This tank closes one end of an oil cooler's core and links two oil ports to two chambers, at up to 10 bar and 130 °C. From the middle of its outer end face (y backward, z up, depth inward), the core's header rim starts at depth 13, 59 x 72.5 mm outside and 51 x 64.5 inside with 8.5 corners; the ports meet the front wall at depth 2.5, z = ±22, with 20.5 mm bores in necks 27.5 across; and a 3 mm partition, 50.8 wide, lies at z = 0 and ends at depth 0.5. Two blind mounting bushes with 10 mm shanks pass through the end face at (y, z) = (16, -10.5) and (-7, -23), each oil passage needs at least 75 mm², and the yearly need is 20,000.

A cup drawn from 3.5 mm 5052-H32 sheet gives a seamless end with one rim to weld. As a clamped 51 x 64.5 plate, the end wall sees 0.40 × 1 × 51² / 3.5² = 85 MPa at 10 bar, against 90 MPa beside a weld. That ignores the partition's help.

The cup is 12.8 deep, leaving 0.2 to the header, and its inside is flush with the header's rim.

The port bores lie partly beyond the end wall's inner face, so a full round hole would cut into that wall. Instead, each port gets a notch from the rim, 13 wide and 8.5 deep with 4 mm corners. Its overlap with the bore is 93 mm², and the neck covers it.

A 3.2 mm slot across the end lets the partition be welded from outside. The bush holes are 10.2, for 0.1 of play a side. All openings are cut after drawing.

The part in FreeCAD (millimetres):

```python
"""Port tank. The outer end face lies on z = 0, with z inward, y up and x forward."""

import FreeCAD as App
import Part
from FreeCAD import Vector

TUBES, TUBE_PITCH = 6, 10
TUBE_H = 3.5
WELD_GAP = 0.1
OUTER_FIN_H = 8
STACK_H = (TUBES - 1) * TUBE_PITCH + TUBE_H + 2 * OUTER_FIN_H  # between the side plates
PLATE_T = 1.5
TOP_Z = STACK_H / 2 + PLATE_T
HEADER_X, HEADER_DEPTH = 131.5, 8
HEADER_W, HEADER_H, HEADER_CORNER = 59, 2 * TOP_Z, 12.5
TANK_X, TANK_ROUND = 152.5, 8
HEADER_T = 4
TANK_T = 3.5
TANK_INSET = HEADER_T - TANK_T  # the walls are flush inside
TANK_W, TANK_H, TANK_CORNER = HEADER_W - 2 * TANK_INSET, HEADER_H - 2 * TANK_INSET, HEADER_CORNER - TANK_INSET
RIM_X = HEADER_X + HEADER_DEPTH
ROOT_GAP = 0.2  # between the rims
TANK_DEPTH, BORE_W = TANK_X - RIM_X - ROOT_GAP, TANK_W - 2 * TANK_T
PARTITION_T = 3
PORT_SPACING = 44
DUCT_W, DUCT_L, DUCT_R, DUCT_Z = 8.5, 13, 4, PORT_SPACING / 2  # a notch in the tank's wall behind each port
LEFT_MOUNT, RIGHT_MOUNT = (5, -10.5), (16, -10.5)
THIRD_MOUNT = (-7, -23)  # its seat leaves 9 for two fillets beside the lower port's foot
MOUNTS = [(-1, *LEFT_MOUNT), (1, *RIGHT_MOUNT), (1, *THIRD_MOUNT)]
SEAT_D = 10


def edges_along(box, axis):
    """The edges of a box that run along an axis."""
    return [e for e in box.Edges if abs(e.tangentAt(e.FirstParameter).dot(axis)) > 0.999]


def cup(width, height, depth, corner, bottom_radius):
    """The solid form of a drawn cup that stands on z = 0."""
    block = Part.makeBox(width, height, depth, Vector(-width / 2, -height / 2, 0))
    block = block.makeFillet(corner, edges_along(block, Vector(0, 0, 1)))
    bottom = [e for e in block.Edges if all(abs(v.Z) < 1e-5 for v in e.Vertexes)]
    return block.makeFillet(bottom_radius, bottom)


def seat_holes(end):
    """Where the seats lie on the left (-1) or right (1) tank."""
    return [(-way * y, z) for way, y, z in MOUNTS if way == end]


def tank_shell(end):
    outside = cup(TANK_W, TANK_H, TANK_DEPTH, TANK_CORNER, TANK_ROUND)
    inside = cup(BORE_W, TANK_H - 2 * TANK_T, TANK_DEPTH, TANK_CORNER - TANK_T, TANK_ROUND - TANK_T)
    inside.translate(Vector(0, 0, TANK_T))
    shell = outside.cut(inside)
    for x, y in seat_holes(end):
        shell = shell.cut(Part.makeCylinder(SEAT_D / 2 + WELD_GAP, TANK_DEPTH, Vector(x, y, 0)))
    return shell


slot_w = PARTITION_T + 2 * WELD_GAP
partition_slot = Part.makeBox(BORE_W, slot_w, TANK_ROUND, Vector(-BORE_W / 2, -slot_w / 2, 0))

ducts = []
for y in (-DUCT_Z, DUCT_Z):
    duct = Part.makeBox(
        TANK_ROUND,
        DUCT_L,
        2 * DUCT_W,
        Vector(TANK_W / 2 - TANK_ROUND, y - DUCT_L / 2, TANK_DEPTH - DUCT_W),
    )
    ducts.append(duct.makeFillet(DUCT_R, edges_along(duct, Vector(1, 0, 0))))

result = tank_shell(1).cut(partition_slot)
for duct in ducts:
    result = result.cut(duct)
result = result.removeSplitter()
Part.show(result)
```
